The lifting carriage of a balancing arm runs between two slotted plates. This part carries its lower pair of rollers and also anchors a levelling rod. Measured from the carriage's middle plane, it passes through:

- the rod's spherical end: 20 mm bore, 25 mm wide, in the middle;
- spacers, 20.05 mm bore, out to 53 mm each side; they sit in the carriage cheeks, whose plates lie from 43 to 53 mm;
- guide washers, 53 to 59.8 mm;
- track rollers, 20 mm bore, 59.8 to 84.8 mm.

A 5 mm end cap with an M8 x 20 countersunk screw must clamp each end of this stack.

The rod pulls or pushes with up to 6 kN, at up to 49° from level. The rollers take the level share, the cheeks the upright share. The bearings turn, the part does not. Indoors; 100 a year.

Every bore in the stack is nominally 20 mm, so a plain shaft of 19.98 mm does it, with no shoulders to weaken it or to dictate the order of assembly.

A level rod bends it most, as the rollers then take all 6 kN: 3 kN x 72.3 mm = 217 N·m on 783 mm³, or 277 MPa, counting the forces as points. At 49° the level share, 4 kN, gives 143 N·m, and the upright share, 4.5 kN, adds 108 N·m at right angles. Together that is 179 N·m, or 229 MPa. Heat-treated 42CrMo4 carries this with a good reserve. Nothing rolls directly on the surface, so it needs no case-hardening.

The stack is 169.6 mm long and the shaft 168.6. That millimetre lets the caps clamp the ball, spacers, washers and inner rings before they touch the shaft. Each end has an M8 thread 18 mm deep and a chamfer for threading it through. It is turned against the tailstock, and only the ends are plated, so the seats keep their size.

The model, in CadQuery:

```python
"""Low axle."""

import math
import cadquery as cq

PITCH = {4: 0.7, 5: 0.8, 6: 1, 8: 1.25, 10: 1.5, 12: 1.75, 16: 2, 20: 2.5, 24: 3}
G38, G18 = 16.66, 9.73  # ISO 228 G3/8 and G1/8
PITCH.update({G38: 1.337, G18: 0.907})
CORE = {4: 3.3, 5: 4.2, 6: 5, 8: 6.8, 10: 8.5, 12: 10.2, 16: 14, 20: 17.5, 24: 21, G38: 15.25, G18: 8.8}
GAP = 120
ROLLER_W = 25
END_PIN_D = 20
PIN_PLAY = 0.02
PIN_TAP = 18
PIN_SHORT = 1
THRUST_T = 1.5
FORK_PLAY = 0.5
EYE_IN = THRUST_T + FORK_PLAY
GUIDE_PLAY = 0.2
TUBE = 50
CHEEK_T = 16
LINK_T = 10
HUB_HALF = TUBE / 2 + CHEEK_T + EYE_IN  # inside of the carriage cheeks
GUIDE_T = GAP / 2 - GUIDE_PLAY - HUB_HALF - LINK_T
ROLLER_IN = HUB_HALF + LINK_T + GUIDE_T
AXLE_HALF = ROLLER_IN + ROLLER_W


def drill_depth(m, depth, pitch=None):
    return math.ceil(depth + 2 * (pitch or PITCH[m]))


def tapped(body, face, m, depth, pitch=None):
    """A blind thread, and its core hole under it; pitch, if it is a fine one."""
    body = body.faces(face).workplane().hole(m, depth)
    return body.faces(face).workplane().hole(m - pitch if pitch else CORE[m], drill_depth(m, depth, pitch))


end, d = AXLE_HALF - PIN_SHORT / 2, END_PIN_D - PIN_PLAY
part = cq.Workplane("XY").circle(d / 2).extrude(end, both=True).faces("|Z").edges().chamfer(1)
for face in (">Z", "<Z"):
    part = tapped(part, face, 8, PIN_TAP)

result = part
```
